Job: hang a spray gun, and at times a teaching handle, from a painting robot's last flange. Measure from the yaw axis and the flange's lower face, in mm.

Flange: 40 across, 6 thick, M5 threads on a 31.5 circle at 45°, a 5 mm pin 15.75 ahead.

Gun: 50 × 46 block, from 32 ahead to 18 behind, top face 4.5 below the flange. It has M5 screws from below at 26 ahead, ±9 sideways, and holes for 4 mm pins on the centre line, 26 ahead and 5 behind.

Handle: M8 at 46 behind, between two 6 mm pins 28 apart, fitted from below.

Beyond 40 from the axis, everything must pass under a fixed shroud 2.5 above the flange's face.

A hand may push the handle with 140 N, 100 below its seat. The gun must return to the same place after cleaning. Solvent mist. Thirty a year.

Repeatable seating comes first, so one piece of 6061 holds every register, with recess and pin holes cut in one set-up. A 40 mm recess, 4 mm deep, centres the flange, and its pin sets the angle. Two 4 mm pin holes place the gun.

Under the flange 4.5 mm of metal is left. The gun lies flat against it, so the flange screws are countersunk from below.

The front part stays within 40 mm of the axis and can rise beside the flange. The tail can't. From 31 mm behind, its top drops 2.5 mm and passes 1 mm under the shroud. It is 14 mm thick there, which gives the M8 thread a good length.

The handle's load reaches the rear flange screws first. The section through them has about 185 mm³. With 140 N acting 111 mm below it, that gives 15,500 / 185 = 84 MPa, a third of what 6061-T6 stands. The weakest section, across the middle of the recess, has about 130 mm³. Even if the rear screws took nothing and it bore the whole moment, it would see 15,500 / 130 = 119 MPa, less than half.

Tumbling takes off the sharp edges, and bare 6061 resists the usual paint solvents.

CAD program (build123d, mm):

```python
"""Gun bracket. The origin is on the yaw axis at the bracket's top face, 4 above the flange's lower face; x runs to the rear."""

import math
from build123d import *

CLEAR = {3: 3.4, 4: 4.5, 5: 5.5, 6: 6.6, 8: 9}
COUNTERSINK = {4: 8.96, 5: 11.2}  # ISO 10642
LEAD_IN = 0.5
PRESS, SLIP = 0.02, 0.03  # a pin is tight in one piece and slips into the other


def ring(diameter, angles):
    return [(diameter / 2 * math.cos(math.radians(a)), diameter / 2 * math.sin(math.radians(a))) for a in angles]


def evenly(count, first=0):
    return [first + k * 360 / count for k in range(count)]


def grid(xs, ys):
    return [(x, y) for x in xs for y in ys]


STOP_PIN = 5
WRIST_CORNER = 3.2
TOOL_FLANGE = 40
TOOL_FACE = -27.5
TOOL_CIRCLE = 31.5
TOOL_SCREWS, TOOL_PIN = ring(TOOL_CIRCLE, evenly(4, 45)), (-TOOL_CIRCLE / 2, 0)
BRACKET_TOP, BRACKET_THICK, BRACKET_BACK = -23.5, 8.5, 56
HANDLE_X, HANDLE_PINS_Y, HANDLE_STEP, HANDLE_DROP, HANDLE_THICK = 46, (-14, 14), 31, 2.5, 14
GUN_FRONT = -32
GUN_WIDTH = 46
GUN_SCREWS = grid((-26,), (-9, 9))
GUN_PIN = 4
GUN_PINS = grid((-26, 5), (0,))
FLIP = Rot(180, 0, 0)
UNDER_TOP = (Align.CENTER, Align.CENTER, Align.MAX)


def above(spots, z):
    return [Pos(x, y, z) for x, y in spots]


def below(spots, z):
    return [Pos(x, y, z) * FLIP for x, y in spots]


def plain_holes(places, d, depth):
    with Locations(*places):
        Cylinder(d / 2, depth, align=UNDER_TOP, mode=Mode.SUBTRACT)


def seat(place, d, depth):
    """A bore with a lead-in."""
    plain_holes([place], d, depth)
    with Locations(place):
        Cone(d / 2, d / 2 + LEAD_IN, LEAD_IN, align=UNDER_TOP, mode=Mode.SUBTRACT)


depth = HANDLE_DROP + HANDLE_THICK
with BuildPart() as bracket:
    with BuildSketch():
        with Locations(((GUN_FRONT + BRACKET_BACK) / 2, 0)):
            RectangleRounded(BRACKET_BACK - GUN_FRONT, GUN_WIDTH, WRIST_CORNER)
    extrude(amount=-depth)
    with Locations((HANDLE_STEP, 0, -HANDLE_DROP)):  # the tail swings under the pitch shroud
        Box(BRACKET_BACK, GUN_WIDTH, depth, align=(Align.MIN, Align.CENTER, Align.MIN), mode=Mode.SUBTRACT)
    with Locations((HANDLE_STEP, 0, -BRACKET_THICK)):
        Box(HANDLE_STEP - GUN_FRONT, GUN_WIDTH, depth, align=(Align.MAX, Align.CENTER, Align.MAX), mode=Mode.SUBTRACT)
    seat(Pos(), TOOL_FLANGE, BRACKET_TOP - TOOL_FACE)
    with Locations(*below(TOOL_SCREWS, -BRACKET_THICK)):
        CounterSinkHole(CLEAR[5] / 2, COUNTERSINK[5] / 2, counter_sink_angle=90)
    for spots, d in (([TOOL_PIN], STOP_PIN + SLIP), (GUN_SCREWS, 5), (GUN_PINS, GUN_PIN - PRESS), ([(HANDLE_X, 0)], 8), (grid((HANDLE_X,), HANDLE_PINS_Y), 6 + SLIP)):
        plain_holes(above(spots, 0), d, depth)

result = bracket.part
```
